A Wi-Fi chip in a 50 g drone gives off up to 1 W and its board is too small to cool it. Add cooled surface on top of the chip, as lightly as you can.

Datum: centre of the chip's thermal pad, on its top face; y runs toward the tail. The pad is 7 mm square and sticky. Screw heads at (±8.3, −1.4) end 0.5 mm below the datum. A connector 6 mm wide starts at y 5.85 and rises 1.25 mm above the datum; its plug and wires continue behind it and must stay free. The shell's inner sides are at x ±9.7 near y −9 and ±10.2 further back. A rib closes the space at y 22.4, and another crosses at y 0.8, 0.3 mm above the pad. The board's face, with live contacts, lies 1.65 mm below the datum; flat-cable sockets on it, ahead of y −5.3, end 0.65 mm below the datum. Air leaves through slots in the shell's sides between y 11 and 28.

Nothing live may be shorted if it is bent. 200,000 a year.

One watt needs area, not thickness, so a flat plate of 0.2 mm aluminium is enough and weighs about a quarter of a gram. It is blanked from strip in one stroke, with no bends. Black anodising makes it radiate well, but insulates it only while it is flat: the film cracks where the plate is bent. With that film alone, a bent plate could short the live contacts under it. So its underside carries polyimide tape 0.06 mm thick, put on after anodising, out to the edges, with a window 8 mm square for the pad. The tape bends with the plate and doesn't crack. It adds 0.03 g, leaves 0.44 mm above the screw heads, and is too thin to hold back the heat.

The outline fills the room that the shell leaves: 18 mm wide and 31.2 mm long, from y −9.2 to 22. A slot 6.6 mm wide, open to the rear, starts at y 5.55 and clears the connector, its plug and the wires. That makes the plate a fork, whose two prongs run back to the air slots, where the flow leaves. Each face has about 4.5 cm², and the pad covers 0.5 cm² of the lower one, so the plate adds 8.5 cm² in all.

The slot also helps to place the plate, with 0.3 mm on each side of the connector. It does not keep it straight: the plate can turn about 9° in it, and the shell has room for less than 3°. So it is put on the pad by hand with its sides parallel to the board's, which show 1.3 mm beyond it on either side; that needs no gauge. The rib above the pad leaves 0.1 mm, so the plate cannot lift off in a crash.

The part in CadQuery (millimetres):

```python
"""Heat spreader. Its underside, at z = 0, lies on the pad, and round the pad carries polyimide tape 0.06 thick, which is not drawn. y is counted from the drone's middle: the brief's datum is at y = -19.8."""

import cadquery as cq

PLAY = 0.1
INNER_R = 0.4
SPREADER_W, SPREADER_YS, SPREADER_T, SPREADER_R = 18, (-29, 2.2), 0.2, 1.5
SH_W = 6
SH_L = 4.25
SIDE_LINK_Y = -9.7
SPREADER_SLOT_W, SPREADER_SLOT_Y = SH_W + 6 * PLAY, SIDE_LINK_Y - SH_L - 3 * PLAY  # clears the connector by 0.3 at its sides and front

# a fork, whose prongs lie beside the shell's air slots
plate = (
    cq.Workplane("XY")
    .polyline([
        (SPREADER_W / 2, SPREADER_YS[0]),
        (SPREADER_W / 2, SPREADER_YS[1]),
        (SPREADER_SLOT_W / 2, SPREADER_YS[1]),
        (SPREADER_SLOT_W / 2, SPREADER_SLOT_Y),
        (-SPREADER_SLOT_W / 2, SPREADER_SLOT_Y),
        (-SPREADER_SLOT_W / 2, SPREADER_YS[1]),
        (-SPREADER_W / 2, SPREADER_YS[1]),
        (-SPREADER_W / 2, SPREADER_YS[0]),
    ])
    .close()
    .extrude(SPREADER_T)
    .edges("|Z and (<Y or >Y)")
    .fillet(SPREADER_R)
    .edges("|Z")
    .filter(lambda e: abs(e.Center().y - SPREADER_SLOT_Y) < 0.01)
    .fillet(INNER_R)
)

result = plate
```
